- In a solder wire feeder, this piece presses a free roller against a driven one, and opens for threading.
- Datum: the nip; x right, y up, z out from the mounting plate.
- Wire: 0.5 to 1.2 mm, running down at x = 0, z = 14.
- Driven roller: 16 mm across, centred at x = -8.
- Free roller: a 625 bearing (5 x 16 x 5 mm), centred at x = 8, y = 0, z = 14, on an M5 screw that also carries a thumb post. Only its inner ring, 8.5 mm across, may be touched.
- Pivot: a 4 mm shoulder, 10 mm long, at x = 8, y = 26.
- Spring: 6 mm across, pushes from the right at y = 0, z = 5.5 with about 25 N.
- Room: x from -22 to 25, y from -14 to 36.
- 300 a year.

The spring and the roller are both 26 mm below the pivot, so the spring's 25 N reaches the wire unchanged. Wire of 1.2 mm swings the lever by less than 3 degrees.

I mill the lever from aluminium 6061 bar, 12 x 39 mm and 9.8 mm thick. That leaves 0.1 mm on each side under the 10 mm shoulder, enough to swing freely with little rocking. The pivot hole is reamed to 4 mm. The left edge stays at x = 3, clear of the driven roller.

An 8 mm boss rises to z = 11.5 and carries the bearing with its middle at the wire's height. The boss is smaller than the 8.5 mm inner ring, so the outer ring turns freely. An M5 thread runs through boss and lever.

A pocket 6.5 mm across and 2 mm deep keeps the spring in place and leaves 2.5 mm of metal before the thread.

The part in build123d (millimetres):

```python
"""Pressure lever."""

import math
from build123d import *

ROLLER_D = 16
WIRE_Z = 14
PIVOT = (8, 26)
PUSH_Z = 5.5
LEVER_T = 9.9
PITCH = {3: 0.5, 4: 0.7, 5: 0.8, 6: 1, 8: 1.25}
CORE = {3: 2.5, 4: 3.3, 5: 4.2, 6: 5, 8: 6.8}
UP = (0, 0, 1)
RIGHT = (1, 0, 0)
CUT = Mode.SUBTRACT
HANGING = (Align.CENTER, Align.CENTER, Align.MAX)


def rounded(corners, closed=True):
    """Start, middle and end of the arc at each corner (point, radius); a sharp corner gives its point three times."""
    arcs = []
    for k, (p, r) in enumerate(corners):
        if not r or not closed and k in (0, len(corners) - 1):
            arcs.append((p, p, p))
            continue
        a, b = (corners[k - 1][0] - p).normalized(), (corners[(k + 1) % len(corners)][0] - p).normalized()
        half = math.radians(a.get_angle(b)) / 2
        arcs.append((p + a * (r / math.tan(half)), p + (a + b).normalized() * (r / math.sin(half) - r), p + b * (r / math.tan(half))))
    return arcs


def outline(points):
    """The face inside corners (x, y) or (x, y, radius)."""
    if sum(a[0] * b[1] - b[0] * a[1] for a, b in zip(points, points[1:] + points[:1])) < 0:
        points = points[::-1]
    arcs, edges = rounded([(Vector(p[:2]), p[2] if len(p) > 2 else 0) for p in points]), []
    for (start, middle, end), following in zip(arcs, arcs[1:] + arcs[:1]):
        if (end - start).length > 1e-6:
            edges.append(Edge.make_three_point_arc(start, middle, end))
        if (following[0] - end).length > 1e-6:
            edges.append(Edge.make_line(end, following[0]))
    return Face(Wire(edges))


def facing(point, way):
    return Location(Plane(origin=point, z_dir=way))


def prism(plane, points, depth, mode=Mode.ADD):
    with BuildSketch(plane) as section:
        add(outline(points))
    extrude(section.sketch, amount=depth, dir=plane.z_dir, mode=mode)


def disc(d, z0, z1, at=(0, 0), mode=Mode.ADD):
    with Locations((*at, (z0 + z1) / 2)):
        Cylinder(d / 2, abs(z1 - z0), mode=mode)


def drill(points, way, d, depth):
    """Holes from points on a face that looks that way."""
    with Locations(*[facing(p, way) for p in points]):
        Cylinder(d / 2, depth, align=HANGING, mode=CUT)


def tap(points, way, m, depth, through=False):
    drill(points, way, m, depth)
    if not through:
        drill(points, way, CORE[m], depth + 3 * PITCH[m])


x = ROLLER_D / 2
with BuildPart() as lever:
    prism(Plane.XY.offset(0.1), [(x - 5, -7, 2), (x + 7, -7, 2), (x + 7, PIVOT[1] + 6, 5), (x - 5, PIVOT[1] + 6, 5)], LEVER_T - 0.1)
    disc(8, LEVER_T, WIRE_Z - 2.5, (x, 0))
    tap([(x, 0, WIRE_Z - 2.5)], UP, 5, 12, through=True)
    drill([(*PIVOT, 10)], UP, 4, 10)
    drill([(x + 7, 0, PUSH_Z)], RIGHT, 6.5, 2)

result = lever.part
```
